Food on this barbecue lies on two equal plates, side by side over the bowl, with burners glowing below and to the sides. Each plate must lift out for washing.

Datum: the middle of the bowl, at the top of its rim.

- The front and rear rims are flat from 211 mm out, and end at upstands 243 mm out. Just inside the rear upstand stands the cooking chamber's rear wall, its face 241.5 mm out.
- Below the rim the front and rear walls slope inward, 50° from upright.
- The bowl is open to about 198 mm on each side at the rim. Its side walls slope inward, 30° from upright, and leave 191.6 mm at 13 mm below the rim. Grease shields lie on them from 15 mm below the rim.
- Together the plates should give at least 0.15 m².
- Together they carry up to 80 N of food, which may all lie on one.
- Heat must come through and fat must drain, but a sausage must not fall in.
- Salt, fat, scrubbing, food contact.

We need 8,000 a year.

Scrubbing and salt rule out coatings, so each plate is bare stainless 304, 3 mm thick, laser cut, folded and polished. It measures 190 × 480 mm; the pair gives 0.18 m². The ends lie on the rims with 3 mm of play to the front upstand and 1.5 mm to the rear wall. Across, the two plates have about 3 mm of play between the side walls, at the lower edges of their ribs.

Eighteen slots, 196 × 13.5 mm, leave 5 mm bars and open about half of the surface. A 16 mm web across the middle ties the bars together.

The long edges fold down 16 mm as stiffening ribs. They are only 376 mm long, so they end at 188 mm and clear the bowl's sloping walls by about 7 mm, measured lengthways. Between rib and rim the flat plate works alone. With 80 N in the middle, 40 N × 23 mm acts there. The long 5 mm bars are too limber to take an even share, so only the two 8.25 mm strips beside the ribs are counted, 3 mm thick: 37 MPa, which 304 bears easily.

The plate is the same either way round, and simply rests in place.

The part in FreeCAD (millimetres):

```python
"""Grill plate.

The origin is the middle of the plate's top face: 3 mm above the bowl's rim, and 95.5 mm to one side of the bowl's middle. y runs from front to rear.
"""

import math

import FreeCAD as App
import Part
from FreeCAD import Vector

GRILL_W, GRILL_L, GRILL_T, GRILL_SLOT, GRILL_GAP, GRILL_BAR = 190, 480, 3, 196, 13.5, 5


def flange(x, width, t, height):
    """A square flange, its height measured outside."""
    r = 2 * t
    c = math.sqrt(0.5)

    def p(px, pz):
        return Vector(px, -width / 2, pz)

    edges = [
        Part.Arc(p(x, 0), p(x + r * c, -r + r * c), p(x + r, -r)),
        Part.LineSegment(p(x + r, -r), p(x + r, -height)),
        Part.LineSegment(p(x + r, -height), p(x + t, -height)),
        Part.LineSegment(p(x + t, -height), p(x + t, -r)),
        Part.Arc(p(x + t, -r), p(x + t * c, -r + t * c), p(x, -t)),
        Part.LineSegment(p(x, -t), p(x, 0)),
    ]
    profile = Part.Face(Part.Wire([e.toShape() for e in edges]))
    return profile.extrude(Vector(0, width, 0))


def slot(x, y, length, width, z, height):
    """An upright slot along y, its length measured over the round ends."""
    r = width / 2
    s = length / 2 - r
    edges = [
        Part.LineSegment(Vector(x + r, y - s, z), Vector(x + r, y + s, z)),
        Part.Arc(Vector(x + r, y + s, z), Vector(x, y + s + r, z), Vector(x - r, y + s, z)),
        Part.LineSegment(Vector(x - r, y + s, z), Vector(x - r, y - s, z)),
        Part.Arc(Vector(x - r, y - s, z), Vector(x, y - s - r, z), Vector(x + r, y - s, z)),
    ]
    profile = Part.Face(Part.Wire([e.toShape() for e in edges]))
    return profile.extrude(Vector(0, 0, height))


t = GRILL_T
x = GRILL_W / 2 - 2 * t
plate = Part.makeBox(2 * x, GRILL_L, t, Vector(-x, -GRILL_L / 2, -t))
corners = [e for e in plate.Edges if e.BoundBox.ZLength > t / 2]
plate = plate.makeFillet(4, corners)
slots = [
    slot(i * (GRILL_GAP + GRILL_BAR), j * (GRILL_SLOT + 16) / 2, GRILL_SLOT, GRILL_GAP, -t - 1, t + 2)
    for i in range(-4, 5)
    for j in (-1, 1)
]
plate = plate.cut(slots)
side = flange(x, 376, t, 16)

result = plate.fuse([side, side.mirror(Vector(0, 0, 0), Vector(1, 0, 0))]).removeSplitter()
Part.show(result)
```
